We need a cover for the electronics end of a robot joint. It comes off for service and keeps out dust and splashes (IP54). Take heights along the joint's axis from the joint's centre.

The housing is 120 mm across. Its rim is a plane that crosses the axis at 45 and rises by 15° toward the cable port at 0°. Inside the rim stands a locating spigot, 114.6 mm across and 5 high, set 0.3 mm off the axis away from the port. A foam gasket on the rim is 2 mm thick when squeezed.

Three threaded posts, M3, end at 74.6 on a 51 mm radius, at 60, 180 and 300°. Their cap screws have nylon washers under the heads, 7 mm across and 0.5 thick. Wires loop up to 76 in the middle. The cover carries no load beyond the gasket's push and a stray elbow. Quantity: 1,500 a year.

1,500 thin shells a year suit a mould, and PC-ABS stands a knock. The wall is 2.5 mm, or 1.6 round the screw wells, and the sides lean in by 1.2° so the part leaves the tool.

The open edge follows the housing's 15° slope, 2 mm above it for the gasket. A bead 0.8 mm proud and 2 high runs round this edge. Inside, the cap slips over the spigot, which places it before any screw goes in.

The top lies at 82, so its inner face at 79.5 clears the wires by 3.5 mm. Three wells, 7.4 mm across, sink the screw heads and end in 2.5 mm floors on the posts. The nylon washers lie on these floors and keep splashes out of the screw holes.

Each boss under a well runs out into the side wall. Standing free, it would leave a narrowing gap, about half a millimetre wide at its mouth, and the mould would need a steel edge that thin. The price is a lump about 4 mm thick between each well and the side, which can leave a shallow sink mark on the outside.

The model, in CadQuery:

```python
"""Large cap."""

from math import atan, cos, degrees, radians, sin, tan
import cadquery as cq

SPOT = 1  # depth of a spot face on a casting
DRAFT = 1.2
CLEAR = {2: 2.4, 2.5: 2.9, 3: 3.4, 4: 4.5, 5: 5.5, 6: 6.6, 8: 9, 12: 13.5}
dia, nose = 120, 66  # housing, and its end at the output
rim, slant = 45, 15  # the cap's seat: height on the axis, angle
cap_top, cap_round, well = 82, 8, 7.4
cap_wall = 2.5
ledge = 13  # the housing's ledge for the motor carrier
brim = 3
spline_w = 10
race_w = 20
plate = 7
carrier_flange = 6
pillar, pillar_r, pillar_h, post_h = 3, 51, 60, 20  # drive board
STANDOFF_ANGLES = (60, 180, 300)
BOARD = 1.6
GASKET = 2
CAP_BEAD = 0.8
CAP_BEAD_H = 2

# levels along the axis
race_z = -nose + spline_w
brim_z = race_z + race_w + 1
plate_z = brim_z + brim
carrier_z = plate_z + plate
seat_z = carrier_z + carrier_flange
ledge_z = seat_z + ledge
pillar_z = ledge_z - SPOT
board_z = pillar_z + pillar_h


def rim_plane(lift=0):
    normal = (-sin(radians(slant)), 0, cos(radians(slant)))
    plane = cq.Plane(origin=(0, 0, rim), xDir=(0, 1, 0), normal=normal)
    return cq.Workplane(plane).workplane(offset=lift)


def cap_form(inset=0):
    """A cap's outside, or with its wall as inset the room inside it."""
    top = cap_top - inset
    radius = lambda z: dia / 2 - inset - (z - rim) * tan(radians(DRAFT))
    return (
        cq.Workplane(obj=cq.Solid.makeCone(radius(0), radius(top), top))
        .faces(">Z").edges().fillet(cap_round - inset)
    )


def cap_seats(r, lift=0):
    """Where a cap's three bosses stand on their standoffs."""
    return (
        cq.Workplane("XY", origin=(0, 0, board_z + BOARD + post_h + lift))
        .polarArray(r, STANDOFF_ANGLES[0], 360, len(STANDOFF_ANGLES))
    )


def cap_room():
    boss_w = well + 1.3 * cap_wall
    bosses = cap_seats(pillar_r + 5).slot2D(10 + boss_w, boss_w).extrude(10, taper=-2)
    return cap_form(cap_wall).cut(bosses)


def cap_outside():
    """A cap as one solid, with the bead at its rim and its screw wells."""
    spread = rim * tan(radians(DRAFT))
    bead = cq.Workplane(
        obj=cq.Solid.makeCone(dia / 2 + CAP_BEAD + spread, dia / 2 + CAP_BEAD - spread, 2 * rim)
    ).cut(rim_plane(GASKET + CAP_BEAD_H).rect(3 * dia, 3 * dia).extrude(2 * dia))
    wells = cap_seats(pillar_r, cap_wall).circle(well / 2).extrude(8, taper=-degrees(atan(0.3 / 8)))
    holes = cap_seats(pillar_r, cap_wall).circle(CLEAR[pillar] / 2).extrude(-cap_wall)
    return (
        bead.union(cap_form())
        .cut(rim_plane(GASKET).rect(3 * dia, 3 * dia).extrude(-2 * dia))
        .cut(wells)
        .cut(holes)
    )


result = cap_outside().cut(cap_room())
```
